Inside a pool robot's sealed housing, a circuit board hangs under the roof with a battery and two motors below. Design the piece between them. It holds the board and steadies the rest.

Datum: the board's lower face, on the housing's axis. The board is 1.6 mm thick and spans x -63 to 53, y -44 to 34. Screws (2.9 mm) pass up through it at (±44, 17) and (±30, -34) into the housing. A push switch at (-16, 0) presses it down with 3 N. Plugs hang below: a row 38 x 10 mm at (0, -35), and two of up to 7.4 x 5.8 mm at (±46, 28).

The battery is 67 x 37.4 mm, centred at y 41.2, its top 6.6 mm down under a 3 mm foam pad; the lid carries it. The motors lie along x; their tops are 6.4 mm down, at x ±34 to ±56, and must not lift.

Room: 73 mm radius, flats at x ±70. 30,000 a year.

One ABS moulding can insulate the board, locate the battery and hold the motors down, using the board's own four screws.

The floor is 2 mm thick, with its top 2.6 mm below the board to clear solder and small parts. Four bosses carry the board at its screws, and a 4 mm post under the switch takes the finger's push. A rim surrounds the board with 0.5 mm of play. Windows of 44 x 15 mm and 11 x 9 mm let the plugs through.

Below the floor, walls 1.5 to 1.9 mm thick reach 18 mm down the battery's sides. The floor's underside is 2 mm above the pack, so the 3 mm pad is squeezed by 1 mm and stops rattling.

Two short ribs at x ±45 end 0.1 mm above the motors, so they cannot lift.

All walls are drafted away from the floor, where the mould parts, so it needs no slides.

The model, in CadQuery:

```python
"""Carrier. A tray under the board, with the battery's cradle hanging from it. The board's lower face, the brief's datum, is at z = 138 here."""

import math
import cadquery as cq

DRAFT, RIB_DRAFT = 1, 0.6
RIB = 1.6
SCREW_HOLE = 3.3
BOSS = 6.6
BUTTON_X = -16
PUMP_Z = 113
MOTOR_X = 70
MOTOR_BAND = (37.2, 14, 36)
MOTOR_PLAY = 0.1
BOARD = [(-63, -14), (-36, -44), (36, -44), (53, -14), (53, 34), (-53, 34), (-63, 14)]
BOARD_Z, BOARD_THICK, CARRIER_Z, CARRIER_THICK, CARRIER_RIM = 138, 1.6, 133.4, 2, 2.1
BOARD_SCREWS = [(-44, 17), (44, 17), (-30, -34), (30, -34)]
MOTOR_SOCKETS = [(15, -35), (-15, -35)]
CHARGE_SOCKET = (46, 28)
SENSE_SOCKET = (-46, 28)
BATTERY = (67, 37.4, 37.4)
BATTERY_Y = 41.2

BOARD_TOP = BOARD_Z + BOARD_THICK

floor, (length, width, _) = CARRIER_Z + CARRIER_THICK, BATTERY


def level(z):
    return cq.Workplane("XY", origin=(0, 0, z))


def board(z, grow):
    """The board's outline at z, grown all round."""
    return level(z).polyline(BOARD).close().offset2D(grow)


def cradle(z, grow):
    """The battery's outline at z, grown all round."""
    return level(z).center(0, BATTERY_Y).rect(length, width).offset2D(grow)


carrier = board(CARRIER_Z, CARRIER_RIM).extrude(CARRIER_THICK)
carrier = carrier.union(cradle(CARRIER_Z, 2.3).extrude(CARRIER_THICK))

rim = board(floor, CARRIER_RIM).extrude(BOARD_TOP - floor, taper=DRAFT)
rim = rim.cut(board(BOARD_TOP, 0.5).extrude(floor - BOARD_TOP, taper=DRAFT))
carrier = carrier.union(rim)

carrier = carrier.union(level(floor).pushPoints(BOARD_SCREWS).circle(BOSS / 2).extrude(BOARD_Z - floor))
carrier = carrier.union(level(floor).center(BUTTON_X, 0).circle(2).extrude(BOARD_Z - floor))

depth = CARRIER_Z - (PUMP_Z - 1)
walls = (
    cradle(CARRIER_Z, 2.3)
    .extrude(PUMP_Z - CARRIER_Z, taper=RIB_DRAFT)
    .cut(cradle(PUMP_Z - 1, 0.6).extrude(depth, taper=RIB_DRAFT))
    .cut(level(PUMP_Z - 1).center(0, BATTERY_Y / 2).rect(28, BATTERY_Y).extrude(depth, taper=DRAFT))
)
carrier = carrier.union(walls)

# Ribs that keep the motors from lifting
band, front, back = MOTOR_BAND
x = MOTOR_X - (front + back) / 2
drop = CARRIER_Z - (PUMP_Z + band / 2 + MOTOR_PLAY)
root = RIB + 2 * drop * math.tan(math.radians(RIB_DRAFT))
for rib_x in (x, -x):
    carrier = carrier.union(level(CARRIER_Z).center(rib_x, 0).rect(root, 12).extrude(-drop, taper=RIB_DRAFT))

# Windows for the sockets
(x0, y), (x1, _) = MOTOR_SOCKETS
carrier = carrier.cut(
    level(CARRIER_Z)
    .center((x0 + x1) / 2, y)
    .rect(x0 - x1 + 14, 15)
    .extrude(CARRIER_THICK)
    .edges("|Z")
    .fillet(2)
)
for socket in (CHARGE_SOCKET, SENSE_SOCKET):
    carrier = carrier.cut(
        level(CARRIER_Z).center(*socket).rect(11, 9).extrude(CARRIER_THICK).edges("|Z").fillet(1.5)
    )
carrier = carrier.cut(
    level(CARRIER_Z).pushPoints(BOARD_SCREWS).circle(SCREW_HOLE / 2).extrude(BOARD_Z - CARRIER_Z)
)

result = carrier
```
